Three servomotors stand on a wall behind a robot's elbow, and their bodies and plugs need a guard against knocks and dust. The origin is the elbow axis at the arm's middle plane: x forward, y sideways, z up. The robot hangs from a gantry, so at work z points downward. The motors, 88 mm square, point back from x = 80 at (y, z) = (50, 234), (-46, 225) and (-51, 133); their plugs end at x = -134, with 8 mm leads.

The guard fixes to a web whose face is y = 100, with M6 screws coming through it at (x, z) = (-178, 108), (-128, 138) and (-45, 188). On the housing's side, y = -122, are M6 threads at (100, 165) and (100, 235). A drum of 142 mm radius about the elbow axis lies below. The guard also carries a small junction box outside on that side, on two M6 at (-3, 196) and (43, 196). 200 a year.

A roof with three walls folded down covers the motors and leaves the underside open for the leads. On the hanging robot this open side faces up, so the guard alone keeps off knocks but not falling dust. The motors and plugs must therefore keep the dust out themselves: before the guard is made, the designer who specifies them is asked for IP65 with the plugs mated, which is dust-tight and usual for servomotors. Dust still settles inside on the roof, and is vacuumed out at service. It is one piece of 2 mm DC01, laser-cut, folded and powder coated.

The roof clears the highest motor by 3 mm, and the wall at the web clears it by 4 mm. The rear wall stands 58 mm behind the last plug, room for an 8 mm lead to turn.

The wall on the web takes clinch nuts, because its screws come from the far side and no hand reaches inside. Its lower edge is cut on a slant that passes the drum by about 5 mm. The opposite wall has a tab reaching 43 mm forward onto the housing for the two remaining screws. Two more clinch nuts hold the junction box, so it can be changed with the cover in place.

CAD program (CadQuery, mm):

```python
"""Wrist motor cover. x and y are the brief's; z = 0 is the roof's underside, 281 above the elbow axis."""

import math
import cadquery as cq


def sized(spots, d):
    return [(x, y, d) for x, y in spots]


CLEAR = {4: 4.5, 5: 5.5, 6: 6.6, 8: 9, 10: 11, 12: 13.5, 20: 24}
SHEET = 2
WEB_INNER = 100
ELBOW_BACK = -122
WEB_SPOTS = [(-178, 108), (-128, 138), (-45, 188)]
COVER_TAB_SPOTS = [(100, 165), (100, 235)]
JUNCTION_AT = (20, 196)
JUNCTION_SPOTS = [(JUNCTION_AT[0] + x, JUNCTION_AT[1]) for x in (23, -23)]

WRIST_COVER_TOP, WRIST_COVER_REAR, WRIST_COVER_FRONT, WRIST_COVER_LOW = 283, -190, 69, 92
CLINCH_HOLE = 8.7


def flange(start, end, corners, holes=()):
    """A wall bent down from the roof's edge; corners: x from end towards start, y down; holes: x, y, d."""
    along = (cq.Vector(*start) - cq.Vector(*end)).normalized()
    outward = cq.Vector(0, 0, 1).cross(along)
    hinge = cq.Vector(end[0], end[1], -SHEET)
    inside, outside = SHEET, 2 * SHEET
    mid = math.sqrt(0.5)

    bend = (
        cq.Workplane(cq.Plane(hinge, along.cross(cq.Vector(0, 0, -1)) if False else outward, along))
        .moveTo(0, inside)
        .lineTo(0, outside)
        .threePointArc((outside * mid, outside * mid), (outside, 0))
        .lineTo(inside, 0)
        .threePointArc((inside * mid, inside * mid), (0, inside))
        .close()
        .extrude(math.dist(start, end))
    ) if False else (
        cq.Workplane(cq.Plane(hinge, outward, along))
        .moveTo(0, inside)
        .lineTo(0, outside)
        .threePointArc((outside * mid, outside * mid), (outside, 0))
        .lineTo(inside, 0)
        .threePointArc((inside * mid, inside * mid), (0, inside))
        .close()
        .extrude(math.dist(start, end))
    )
    wall = cq.Workplane(cq.Plane(hinge + outward * inside, along, outward)).polyline(corners).close()
    for x, y, d in holes:
        wall = wall.moveTo(x, y).circle(d / 2)
    return wall.extrude(SHEET).union(bend)


near, far, drop = WEB_INNER - 2 * SHEET, ELBOW_BACK + SHEET, WRIST_COVER_TOP - 2 * SHEET - WRIST_COVER_LOW
a, b = (WRIST_COVER_REAR, far), (WRIST_COVER_FRONT, far)
c, d = (WRIST_COVER_FRONT, near), (WRIST_COVER_REAR, near)
length, width = math.dist(a, b), math.dist(d, a)

roof = cq.Workplane("XY").polyline([a, b, c, d]).close().extrude(SHEET)

back = flange(
    a, b,
    [(0, 0), (length, 0), (length, drop - 20), (0, drop - 20), (0, 128), (-43, 128), (-43, 30), (0, 30)],
    [(WRIST_COVER_FRONT - x, WRIST_COVER_TOP - 2 * SHEET - z, size)
     for x, z, size in sized(COVER_TAB_SPOTS, CLEAR[6]) + sized(JUNCTION_SPOTS, CLINCH_HOLE)],
).edges("|Y and >X").fillet(8)

cheek = flange(
    c, d,
    [(0, 0), (length, 0), (length, 10), (length - 6, 16), (length - 6, 130), (150, 130), (62, drop), (0, drop)],  # clears the J3 drum
    [(x - WRIST_COVER_REAR, WRIST_COVER_TOP - 2 * SHEET - z, CLINCH_HOLE) for x, z in WEB_SPOTS],
)

rear = flange(d, a, [(0, 0), (width, 0), (width, drop), (0, drop)])

result = roof.union(back).union(cheek).union(rear)
```
